A robot's steering head hangs on its arm by two upright side members, one each side of a post. Design that member; 240 a year.

Datum: steering axis, on top of the bearing flange; y forward, z up.
- Flange: 240 mm disc; the member stands on it, 58.5 mm off the axis.
- Motor plate: joins the inner face from y = -135 to 30, z = 42 to 52.
- Post behind: M12 bolts at y = -176, z = 81 and 233; 10 mm dowels at y = -185, z = 111 and 203. The head must slide onto the dowels from the front and sit plumb.
- Hood pillar, 12 mm square, on the inner face at y = -149, from z = 226 up.
- The hood leaves 234 mm of height at y = 68, rising to 342 at y = -126.
- The leg turns underneath: from 124 mm off the axis outward, it stands up to z = 6.

Loads: 800 N m in its plane, or 10 kN up or down. The robot is also lifted here by a 1 t shackle, 1,600 N a head.

The member is loaded mostly in its own plane, so a flat 6 mm S235 plate, laser-cut, suits it, and one shape serves both sides.

It is tall at the post and slopes down toward the front of the flange. The bolts are 152 mm apart, so 800 N m makes 5.3 kN at each. An M12 with 50 kN of preload holds 7.5 kN by friction at 0.15, which is why the gripping face stays unpainted. A bare bolt head would bear on only 74 mm² round its hole, at some 680 MPa where S235 stands about 490, and the preload would fade. So a hardened washer, 24 mm across and 2.5 thick, must go under each head.

Two slots 10.2 mm wide, open to the rear with flared mouths, slide over the dowels. Their closed ends set the head plumb and serve as the datum for machining it. The bolt holes are 13.5 mm and only clamp.

A three-cornered window saves weight and leaves a sloping strip over 32 mm wide above it. The 13 mm shackle hole sits near the top, with more than 13 mm of plate around it.

The part in OpenSCAD (millimetres):

```openscad
/*
Head cheek. Two slots with flared mouths take the post's dowels: their ends are the head's datum, for machining too.

x is counted from the plate's middle, y from the steering axis and z from the ground: the flange's top is at z = 804.
*/

$fn = 96;

CLEAR_12 = 13.5;
POST_BOLTS = [[-176, 885], [-176, 1037]];
POST_PINS = [[-185, 915], [-185, 1007]];
POST_PIN = [10, 16];
FLANGE_Z = [770, 804];
CHEEK_T = 6;
CHEEK = [[30, FLANGE_Z[1]], [-98, FLANGE_Z[1]], [-98, 816], [-135, 835], [-198, 860], [-198, 1070], [-125, 1070], [30, 860]];
CHEEK_WINDOW = [[-25, 880], [-135, 880], [-135, 1025]];
SHACKLE_AT = [-128, 1040];  // with the hoods off, a lifting frame takes the robot by a 1 t shackle in each head's cheek
SHACKLE_HOLE = 13;

back = CHEEK[4][0];
r = POST_PIN[0] / 2 + 0.1;

// An outline with its outer and inner corners rounded.
module outline(points, radius) {
    offset(r = -radius) offset(delta = radius)
        offset(r = radius) offset(delta = -radius)
            polygon(points);
}

module holes(d, points) {
    for (p = points)
        translate(p) circle(d = d);
}

// A dowel's slot, open through the back edge with a flared mouth.
module pin_slot(y, z) {
    translate([y, z]) circle(r);
    translate([0, z])
        polygon([
            [y, r], [back + 4, r], [back - 1, r + 3],
            [back - 1, -r - 3], [back + 4, -r], [y, -r]
        ]);
}

rotate([90, 0, 90])
    linear_extrude(height = CHEEK_T, center = true)
        difference() {
            outline(CHEEK, 4);
            outline(CHEEK_WINDOW, 12);
            holes(CLEAR_12, POST_BOLTS);
            holes(SHACKLE_HOLE, [SHACKLE_AT]);
            for (p = POST_PINS)
                pin_slot(p[0], p[1]);
        }
```
